Please design the shelf that a small motor lies on inside a toy robot. It also ties the body together.

Datum: centre of the shelf's top face; x across, y to the rear.
- Plywood side plates: inner faces at x = ±12.7, 35 mm deep, 2.5 mm thick. Each has a slot centred on y = 0, 10.25 mm wide and 2.75 mm high, whose top edge is level with the shelf's top.
- Motor: lies on the top face with a 13 mm wide flat, 25 mm long across x. It reacts 3.6 mN m at most.
- Head: an upright board 2.5 mm thick (up to 2.75), centred on y = -12.25. Its foot is 15 mm wide and 2.5 mm long.
- Below: a floor plate, and under it a battery holder with two tapping screws of 2.3 mm thread at x = ±6, y = 0. They reach 1.8 mm above the floor plate, and must hold here without touching the motor.

20,000 a year, indoors, at toy cost.

A flat shelf with straight edges is a laser job in the 2.5 mm plywood of the other boards. The screws reach 1.8 mm into it, so their tips stay 0.7 mm clear of the motor.

The body of the shelf is 25.4 x 35 mm and fills the space between the side plates. A tab on each side, 10 mm wide and 2.5 mm long, enters the slot with 0.25 mm of play and ends flush outside. Its corners have 0.5 mm lead-ins. These tabs need no spring, because the screws, which bite in the floor plate too, hold the shelf down and so lock the side plates.

The head's foot gets a slot of 15.25 x 2.75 mm, which takes the thickest sheet. Nearly 4 mm of wood remains in front of it.

The screw holes are 1.8 mm, so that the 2.3 mm thread cuts its own way.

CAD program (build123d, mm):

```python
"""Motor bed. The origin is the centre of its underside, 2.5 mm below the brief's datum; BODY_Y and HEAD_Y count from the wheels' axle."""

from build123d import *

PLY = 2.5
SLOT_PLAY = 0.25  # for the scatter of the sheet and of the cut
TAB = 10  # width of the tabs that enter the side plates
TAB_LEAD = 0.5  # lead-in on a tab's corners
PILOT = 1.8
BODY_DEPTH = 35
BODY_Y = -1  # middle of the plates
GAP = 25.4  # between the side plates
HEAD_Y = -12  # rear face
HEAD_FOOT = 15  # tenon in the motor bed
HOLDER_SCREW_X = 6


def tab_sketch(width):
    """A tab one sheet long that stands out along +x."""
    with BuildSketch(mode=Mode.PRIVATE) as tab:
        Rectangle(PLY, width, align=(Align.MIN, Align.CENTER))
        chamfer(tab.vertices().group_by(Axis.X)[-1], TAB_LEAD)
    return tab.sketch


tab = tab_sketch(TAB)
with BuildPart() as bed:
    with BuildSketch():
        Rectangle(GAP, BODY_DEPTH)
        with PolarLocations(GAP / 2, 2):
            add(tab)
        with Locations((0, HEAD_Y - PLY / 2 - BODY_Y)):  # for the head's foot
            Rectangle(HEAD_FOOT + SLOT_PLAY, PLY + SLOT_PLAY, mode=Mode.SUBTRACT)
    extrude(amount=PLY)
    with PolarLocations(HOLDER_SCREW_X, 2):
        Hole(PILOT / 2)  # the holder's screws hold the bed down, and with it the side plates

result = bed.part
```
